- Slides in a bore and turns a lead screw's motion into the pull that bends one finger of a prosthetic hand.
- Datum: lower end of the bore, on its axis.
- Bore: 7.8 mm up to 30.1 mm, then 7.0 mm up to 40.7 mm. The step is the finger's open stop.
- A 3 mm plastic cross pin, 6 mm long, holds the link. Its axis travels from 31.7 to 51.0 mm.
- The link is 3 mm wide, with an eye of 2.4 mm radius.
- The 4 mm screw ends at 28.8 mm; its collar reaches up to 2.6 mm.
- The running thread is in a separate insert: M6 x 0.5 outside, 3.7 mm long, under a head 7.6 mm across and 2 mm high.
- Pull: 270 N in a grip, 560 N from a hung weight, up to 830 N before the pin parts.
- Greased; 1,000 a year.

The pin must rise well above the bore while the thread stays low on the screw, so the nut is a long tube: 29.2 mm, from 26.4 mm below the pin to 2.8 mm above it. It is turned from 7075 and then milled and reamed across. Hard anodising gives a sliding skin, and the 6.92 mm body leaves room for it in the 7.0 mm bore.

The foot widens to 7.6 mm over 5.5 mm. This leaves 0.8 mm of wall round the M6 thread, where the plain body would leave under 0.5 mm. At 830 N that ring sees 830/17 = 49 MPa; the weakest section is the slotted head beside the cross hole, with 830/5.9 = 141 MPa. Its shoulder also meets the bore's step when the finger is open.

A 4.2 mm bore clears the screw, which reaches 23.5 mm into the foot when the finger is shut. The head has a 3.2 mm slot for the link with a flared mouth. The cross hole is 0.02 mm under the pin, so the pin stays put but can be pushed out. This hole and the M6 thread are plugged for the anodising, as the coat would close the hole by another 0.03 to 0.05 mm and bind the insert.

The part in CadQuery (millimetres):

```python
"""Screw nut. The origin is on the cross pin's axis, with z up along the bore; the bore's lower end lies 31.7 to 51.0 mm below it."""

import cadquery as cq

SHEAR_PIN = 3
PIN_TIGHT = 0.02
NUT_D, NUT_TOP, NUT_FOOT, NUT_SLOT, NUT_SLOT_FLOOR, NUT_MOUTH, NUT_BORE = 7, 2.8, -26.4, 3.2, -2.6, 0.6, 4.2
NUT_FLANGE = (7.6, 5.5)
NUT_PLAY = 0.08
INSERT_THREAD = (6, 0.5)
INSERT_HOLE = 5.3


def cross_hole(d):
    return cq.Workplane("YZ").circle(d / 2).extrude(20, both=True)


def nut_profile():
    r, flange, step = (NUT_D - NUT_PLAY) / 2, NUT_FLANGE[0] / 2, NUT_FOOT + NUT_FLANGE[1]
    return [(0, NUT_FOOT), (flange, NUT_FOOT), (flange, step), (r, step), (r, NUT_TOP - 0.8), (r - 0.8, NUT_TOP), (0, NUT_TOP)]


def slot_profile():
    side, mouth = NUT_SLOT / 2, NUT_SLOT / 2 + NUT_MOUTH
    return [
        (-side, NUT_SLOT_FLOOR),
        (side, NUT_SLOT_FLOOR),
        (side, NUT_TOP - NUT_MOUTH),
        (mouth, NUT_TOP),
        (-mouth, NUT_TOP),
        (-side, NUT_TOP - NUT_MOUTH),
    ]


nut = (
    cq.Workplane("XZ")
    .polyline(nut_profile())
    .close()
    .revolve(360, (0, 0), (0, 1))
    .faces("<Z")
    .workplane()
    .cboreHole(NUT_BORE, INSERT_THREAD[0], INSERT_HOLE, NUT_SLOT_FLOOR + 0.2 - NUT_FOOT)
)
slot = cq.Workplane("XZ").polyline(slot_profile()).close().extrude(NUT_D, both=True)

result = nut.cut(slot).cut(cross_hole(SHEAR_PIN - PIN_TIGHT))
```
